Behind a sliding carriage a flat band of hose and cables rolls in a groove of a stone beam. Its upper run travels with the carriage, bulges upward, and must not rub on the stone. Heights count from the beam's underside, x from the carriage's middle, depth from its back.
- The band's top rises to 263 mm. It lies 36 to 50 mm deep.
- The upper run leaves its clamp at x −83 and reaches x 173 at most.
- The groove's ceiling is at 265 mm and its rear wall 55 mm deep. Nothing may touch them.
- The carriage's flat back has two M4 threads at height 251 mm, x −74 and 134.
- The band presses up with little more than its own stiffness.
- 12 a year.

Only 2 mm lie between band and stone, so the cover has to be thin: 1 mm sheet with its underside at 263 mm by the bend leaves 1 mm of air below the ceiling. It moves with the carriage, so the band doesn't slide along it.

It is one angle. The upper leg reaches 53 mm deep, past the band and 2 mm short of the wall. The other leg hangs 21 mm down the carriage's back and takes two M4 screws in 4.5 mm holes; it also stiffens the long edge. From x −82 to 178 the angle covers the upper run from its clamp to 5 mm past its farthest point.

5052-H32 bends to an inner radius equal to its thickness, here 1 mm. The blank is cut by laser, bent once and anodised, with no tooling of its own.

The legs stand at 89° to each other, because a square angle could touch the ceiling. A press brake holds about ±1°, which would lift the upper leg's far edge by 52 × sin 1° = 0.9 mm, and the screws' play in their holes adds 0.25 mm, together more than the 1 mm of air. Ordered as 89° ±1° between the legs, the edge never stands above square, and the screws' play leaves 0.75 mm of air. The edge hangs 0.9 mm low at 89° and 1.8 mm at 88°, and there the soft band gives way.

The part in build123d (millimetres):

```python
"""Loop roof. Travels with the band's upper run and keeps it off the stone; y = 0 is the carriage's back."""

from build123d import *

RIGHT, BACK, UP = Vector(1, 0, 0), Vector(0, 1, 0), Vector(0, 0, 1)
CLEAR = {2: 2.4, 3: 3.4, 4: 4.5, 5: 5.5, 6: 6.6, 8: 9, 10: 11, 12: 13.5}
UPPER_WALL = 53
GROOVE_TOP = 265
CARRIAGE_GAP = 2
ROOF_X = (-82, 178)
ROOF_T = 1
ROOF_SCREWS = [(-74, 251), (134, 251)]
ROOF_W, ROOF_Z = CARRIAGE_GAP + UPPER_WALL - 2, (243, GROOVE_TOP - 1)
ROOF_ANGLE = 89  # between the legs, +-1, so that the far edge never stands above square
FOOTED = (Align.CENTER, Align.CENTER, Align.MIN)


def facing(at, way, x=None):
    """The place at a point whose z axis points along way."""
    return Location(Plane(origin=Vector(at), z_dir=way, x_dir=x))


def section_plane(axis, at):
    return {"X": Plane.YZ.offset(at), "Y": Plane.XZ.offset(-at), "Z": Plane.XY.offset(at)}[axis]


def push(sketch, axis, span, mode):
    extrude(sketch, amount=max(span) - min(span), dir={"X": RIGHT, "Y": BACK, "Z": UP}[axis], mode=mode)


def prism(outline, axis, span, mode=Mode.ADD):
    """An outline in the other two axes, extruded along this one."""
    with BuildSketch(section_plane(axis, min(span))) as section:
        Polygon(*outline, align=None)
    push(section.sketch, axis, span, mode)


def bosses(points, way, d, length, mode=Mode.ADD):
    with Locations(*[facing(point, way) for point in points]):
        Cylinder(d / 2, length, align=FOOTED, mode=mode)


def holes(points, way, d, depth):
    bosses(points, way, d, depth, Mode.SUBTRACT)


t, (low, top), leg = ROOF_T, ROOF_Z, BACK.rotate(Axis.X, ROOF_ANGLE - 90)
fall = -leg.Z / leg.Y  # of the upper leg, for each mm of depth
with BuildPart() as roof:
    prism([(0, low), (0, top), (ROOF_W, top - ROOF_W * fall), (ROOF_W, top - t - ROOF_W * fall), (t, top - t - t * fall), (t, low)],
          "X", ROOF_X)
    for corner, r in (((0, 0, top), 2 * t), ((0, t, top - t), t)):
        fillet(roof.edges().sort_by_distance(corner)[0], r)
    holes([(x, 0, z) for x, z in ROOF_SCREWS], BACK, CLEAR[4], t)

result = roof.part
```
